A grill's black body needs a bright metal trim round its lower part, seen from the front and sides but not from behind.
- The trim lies on upright lands of the body. Their outline is 391 mm deep and 435 mm wide, with 45.5 mm corner radii; front and rear bow to 1,079 mm radius, the sides to 688 mm.
- Heights count from the body's lower edge. The trim starts at -2 mm.
- The seats of the carrying grips begin 50 mm up on both sides. The front is free to 80 mm, and as much of it as possible should be covered.
- M4 screws are available on each side, 80 mm before and behind the middle, at heights 7 and 38 mm. Two more are at the rear, 125 mm either side of the middle, at 23 mm.
- Rain, fat and wiping; no load.
- 30,000 a year, at low cost.

The trim carries nothing, so it can be thin: 0.8 mm stainless 304, brushed before forming, which needs no coating outdoors.

Since the rear isn't seen, the strip stays open there with a 230 mm gap. That saves a weld and its grinding, and brings the developed length to about 1,245 mm, just inside a 1,250 mm sheet. The two rear screws hold the ends, 10 mm from each edge.

It is 51 mm high at the sides, ending 1 mm below the grips' seats, and steps up to 78 mm across the front. The step has 10 mm radii.

The outline and the 5 mm holes are blanked and pierced flat, then the strip is rolled to the body's plan. All the holes lie on the shallow arcs, clear of the tight corners, so rolling doesn't pull them oval.

The part in FreeCAD (millimetres):

```python
"""Band. One open strip; its ends are screwed down at the rear."""

from math import asin, atan, cos, degrees, pi, sin

import FreeCAD as App
import Part
from FreeCAD import Vector

PLAN = (183, 205, 138, 157, 33)
BAND_IN = 12.5
BAND_T = 0.8
BAND_H = 51
BAND_FRONT_H = 78
BAND_STEP = (138, 160)
BAND_STEP_R = 10
BAND_SCREW_X, BAND_SCREW_ZS, BAND_HOLE = 80, (9, 40), 5
BAND_GAP, BAND_END_SCREW = 230, (125, 25)  # its ends, at the rear


def side_arcs(plan):
    """Half angle and radius of the front arc and of the side arc of a plan."""
    a, b, cx, cy, r = plan
    front, side = 2 * atan((a - r - cx) / cy), 2 * atan((b - r - cy) / cx)
    return (front, cy / sin(front) + r), (side, cx / sin(side) + r)


def cushion(plan, out=0):
    """Four shallow arcs and four round corners, so far outside the plan."""
    a, b, cx, cy, r = plan
    (front, _), (side, _) = side_arcs(plan)
    (px, py), (mx, my), (qx, qy) = (
        (cx + (r + out) * cos(t), cy + (r + out) * sin(t)) for t in (front, pi / 4, pi / 2 - side)
    )
    points = [
        Vector(x, y, 0)
        for x, y in (
            (px, -py),
            (a + out, 0), (px, py),
            (mx, my), (qx, qy),
            (0, b + out), (-qx, qy),
            (-mx, my), (-px, py),
            (-a - out, 0), (-px, -py),
            (-mx, -my), (-qx, -qy),
            (0, -b - out), (qx, -qy),
            (mx, -my), (px, -py),
        )
    ]
    arcs = [Part.Arc(*points[i:i + 3]).toShape() for i in range(0, len(points) - 1, 2)]
    return Part.Face(Part.Wire(arcs))


def band_screws():
    """On the band's inside, z pointing out: four a side, and one in each end; heights from the band's lower edge."""
    def place(turn, half, radius, offset, z):
        swing = degrees(asin(offset / (radius + BAND_IN)))
        return (
            App.Placement(Vector(0, 0, 0), App.Rotation(Vector(0, 0, 1), turn))
            * App.Placement(Vector(0, radius - half, z), App.Rotation(Vector(0, 0, 1), swing))
            * App.Placement(Vector(0, -radius - BAND_IN, 0), App.Rotation(Vector(1, 0, 0), 90))
        )

    (_, rear), (_, side) = side_arcs(PLAN)
    y, high = BAND_END_SCREW
    return [*(place(turn, PLAN[1], side, x, z) for turn in (0, 180) for x in (-BAND_SCREW_X, BAND_SCREW_X) for z in BAND_SCREW_ZS),
            *(place(90, PLAN[0], rear, offset, high) for offset in (-y, y))]


def band_reach():
    """All that lies below the band's upper edge, which steps up along the front."""
    (narrow, wide), far = BAND_STEP, 300
    outline = Part.makePolygon([
        Vector(0, y, z)
        for y, z in (
            (-far, 0), (far, 0), (far, BAND_H),
            (wide, BAND_H), (narrow, BAND_FRONT_H),
            (-narrow, BAND_FRONT_H), (-wide, BAND_H),
            (-far, BAND_H), (-far, 0),
        )
    ])
    front = Part.Face(outline).extrude(Vector(-far, 0, 0))
    step_edges = [
        e for e in front.Edges
        if e.BoundBox.XLength > 1 and abs(e.CenterOfMass.y) < wide + 1
    ]
    front = front.makeFillet(BAND_STEP_R, step_edges)
    rear = Part.makeBox(far, 2 * far, BAND_H, Vector(0, -far, 0))
    return front.fuse(rear).removeSplitter()


gap = Part.makeBox(100, BAND_GAP, BAND_FRONT_H, Vector(PLAN[0] - 50, -BAND_GAP / 2, 0))
up = Vector(0, 0, BAND_FRONT_H)
band = (
    cushion(PLAN, BAND_IN + BAND_T)
    .extrude(up)
    .cut(cushion(PLAN, BAND_IN).extrude(up))
    .cut(gap)
    .common(band_reach())
)

for placement in band_screws():
    screw_hole = Part.makeCylinder(BAND_HOLE / 2, 6, Vector(0, 0, -3))
    screw_hole.Placement = placement
    band = band.cut(screw_hole)

result = band.removeSplitter()
Part.show(result)
```
